The hollow rear left arm of a small quadcopter is open underneath, and this part closes it and gives the craft its foot there. Measure X from the arm's pivot toward the rotor, Y to the left and z up from the arm's underside; the floor is at z = -6.15. The arm's centreline is Y 6.5 and its outside width 10.3 mm, with side walls of 2 mm at the pivot thinning to 1 mm at the rotor, where a round pod of 9.5 mm radius is centred on X 78.5. Its underside steps up to z 3.4 between X 26 and X 20 on the centreline; the step runs askew, 0.9 mm nearer the pivot for each millimetre of Y. Bosses for 1.4 mm screws with 2.7 mm heads end 2.2 mm above the underside at (13.5, 6.5), (55.5, 6.5), (75.5, 11.5) and (75.5, 1.5). Two ledges in the pod, 1 mm wide, also end at z 2.2; they lie 35° to each side of the X direction, 7.2 to 8.9 mm from the pod's centre. The craft weighs 167 g and may land hard on this foot first. Yearly need: 60,000.

A foot that lands first carries at least the whole 1.6 N weight and much more in a hard landing, so I choose PC-ABS for its toughness. Moulding makes plate, foot and screw seats in one shot.

The plate is 1 mm thick and lies inside the arm's walls with 0.1 mm of play, so the walls locate it. It follows the step at the root and stops 6 mm from the pivot, clear of the hinge.

Each screw sits in a cup 2.2 mm high that meets the arm's boss. The head bears on 1 mm of plastic and stays below the surface. Under the pod a rim 2.2 mm high and a cross rib stiffen the plate round the foot. The rim meets the pod's two ledges, which back it when a landing pushes the foot up.

The foot tapers from 5.8 to 4.8 mm wide on its way to the floor and has rounded edges. It is hollow from above with 1 mm side walls, which avoids a thick lump that would sink. A notch 2.8 mm wide in the outboard wall, down to z -1.4, leaves the pod open there, so dust and water can get in. While the craft stands level, not all the water runs out again: the cross rib holds it back up to 1.2 mm deep on the plate, and the pocket reaches 2.9 mm below the notch.

The pocket in the foot runs on at the same taper through the tops of the rim and the cross rib at z 2.2, so that its core draws straight up out of a plain mould. If it stopped at z 1.5, they would overhang it by up to 0.4 mm and trap the core. This thins the cross rib to 0.8 mm and the rim to 0.55 mm at the pocket's outer corners; under the pod's ledges the rim keeps its full 1 mm.

The model, in CadQuery:

```python
"""Rear left cover."""

import math
import cadquery as cq

THIN = 1.0  # wall of the arm's pod, and thickness of this cover
CLOSE_FIT = 0.1
SMALL_CLEAR = 1.6
SMALL_HEAD = 2.9
REAR_SEAM = 16  # height above the floor at which the upper and lower halves of the craft's body meet, at the rear arms
REAR_LENGTH = 78.5
OFFSET = 6.5
BEAM_W = 10.3
ROOT_Z0, ROOT_Z1, END_PLAY = 3.4, 9.8, CLOSE_FIT / 2
REAR_Z = REAR_SEAM - END_PLAY - ROOT_Z1
ARM_DRAFT = 1
RAMP_X, RAMP_RUN, RAMP_SKEW = 26, 6, 0.9
EYE_ROOM_R = 4.5
ROOT_WALL = 2
KNUCKLE = (7.5, 128)  # X at which the back starts to curve, and the angle at which it meets the eye, the arm's round end at the pivot
FLARE = (15, 320)  # X at which the neck widens, and the angle at which it meets the eye inside
POD_R = 9.5
POD_SCREW = (-3, 5)
ROOT_SCREW_X, BEAM_SCREW_FROM_MOTOR, CUP_H = 13.5, 23, 2.2
FOOT = ((4, 8.3, 5.8), (4.6, 7.7, 4.8))  # from X, to X, width: at the pod and at the floor


def polar(r, angle):
    return (r * math.cos(math.radians(angle)), r * math.sin(math.radians(angle)))


def slope(angle):
    return math.tan(math.radians(angle))


def hole(point, z0, z1, d):
    return cq.Workplane("XY", origin=(*point, z0)).circle(d / 2).extrude(z1 - z0)


def arm_outline(length, walls, z, eye_r):
    """walls: how far it lies inside the skin at the root and at the pod."""
    root, end = (BEAM_W / 2 - wall for wall in walls)
    neck, low_end, high_end, knuckle, top, back, flare = (
        cq.Vector(x, y, z)
        for x, y in (
            (FLARE[0], OFFSET - root),
            (length, OFFSET - end),
            (length, OFFSET + end),
            (KNUCKLE[0], OFFSET + root),
            polar(eye_r, KNUCKLE[1]),
            polar(eye_r, 210),
            polar(eye_r, FLARE[1]),
        )
    )
    return cq.Wire.assembleEdges([
        cq.Edge.makeLine(neck, low_end),
        cq.Edge.makeLine(low_end, high_end),
        cq.Edge.makeLine(high_end, knuckle),
        cq.Edge.makeTangentArc(knuckle, cq.Vector(-1, 0, 0), top),
        cq.Edge.makeThreePointArc(top, back, flare),
        cq.Edge.makeTangentArc(neck, cq.Vector(-1, 0, 0), flare),
    ])


def under_ramp(low, high, shift=0.0):
    """All below a face that is `high` at the root and `low` along the beam, with a skewed ramp between."""
    x = RAMP_X + shift + RAMP_SKEW * (OFFSET + 30)
    profile = [(-90, high), (x - RAMP_RUN, high), (x, low), (230, low), (230, -70), (-90, -70)]
    wire = cq.Wire.makePolygon([cq.Vector(u, -30, z) for u, z in profile], close=True)
    return cq.Solid.extrudeLinear(wire, [], cq.Vector(-RAMP_SKEW * 80, 80, 0))


def arm_prism(length, walls, eye_r, top=12):
    foot = arm_outline(length, [wall - slope(ARM_DRAFT) for wall in walls], -1, eye_r + slope(ARM_DRAFT))
    return cq.Workplane("XY").add(foot).toPending().extrude(top + 1, taper=ARM_DRAFT)


def cover_screws(length):
    """Places of an arm cover's screws, and the height of its underside there."""
    return [((ROOT_SCREW_X, OFFSET), ROOT_Z0), ((length - BEAM_SCREW_FROM_MOTOR, OFFSET), 0), *(((length + POD_SCREW[0], OFFSET + s * POD_SCREW[1]), 0) for s in (1, -1))]


def leg_body(length, inset=0.0):
    """The foot of a rear cover; with inset, the pocket in it."""
    top, bottom = (CUP_H + 0.5, -REAR_Z * 0.7) if inset else (0, -REAR_Z)  # the pocket opens through the tops of the rim and rib, to free its core
    rings = []
    for z in (top, bottom):
        x0, x1, width = (a + (b - a) * -z / REAR_Z for a, b in zip(*FOOT))
        rings.append((x0 + inset, x1 - inset, width - 2 * inset))
    (x0, x1, width), (low_x0, low_x1, low_width) = rings
    plane = cq.Plane(origin=(length + x0, OFFSET - width / 2, top), xDir=(1, 0, 0), normal=(0, 1, 0))
    return cq.Workplane(plane).wedge(
        x1 - x0, top - bottom, width,
        low_x0 - x0, (width - low_width) / 2, low_x1 - x0, (width + low_width) / 2,
        centered=False,
    )


def foot_window(length):
    x0, x1 = length + FOOT[0][1] - 1.6, length + POD_R + 1
    return cq.Workplane("XY", origin=(x0, OFFSET - 1.4, -1.4)).box(x1 - x0, 2.8, CUP_H + 1.9, centered=False)


def arm_cover(length):
    cover = arm_prism(length, (ROOT_WALL + 0.1, THIN + 0.1), EYE_ROOM_R)
    cover = cover.intersect(under_ramp(THIN, ROOT_Z0 + THIN, 0.3))

    # a rim and a rib frame the leg
    x, r = length + FOOT[0][0], POD_R - THIN - 0.15
    rim_h = CUP_H + 1
    cover = cover.union(cq.Solid.makeCone(r + rim_h * slope(ARM_DRAFT), r, rim_h, cq.Vector(length, OFFSET, -1)))
    rib = cq.Workplane("XY", origin=(x, -20, 0)).box(THIN, 40, CUP_H, centered=False)
    cover = cover.cut(hole((length, OFFSET), THIN, CUP_H, 2 * (r - THIN)).cut(rib))
    cover = cover.cut(under_ramp(0, ROOT_Z0)).cut(hole((0, 0), 0, 6, 2 * EYE_ROOM_R + 3))

    leg = leg_body(length).edges("not >Z").fillet(0.6)
    cover = cover.union(leg).cut(leg_body(length, THIN)).cut(foot_window(length))

    for point, z in cover_screws(length):
        cover = (
            cover.union(hole(point, z + 0.5, z + CUP_H, SMALL_HEAD + 1.8))
            .cut(hole(point, z - 1, z + CUP_H - THIN, SMALL_HEAD))
            .cut(hole(point, z, z + 3, SMALL_CLEAR))
        )
    return cover


result = arm_cover(REAR_LENGTH)
```
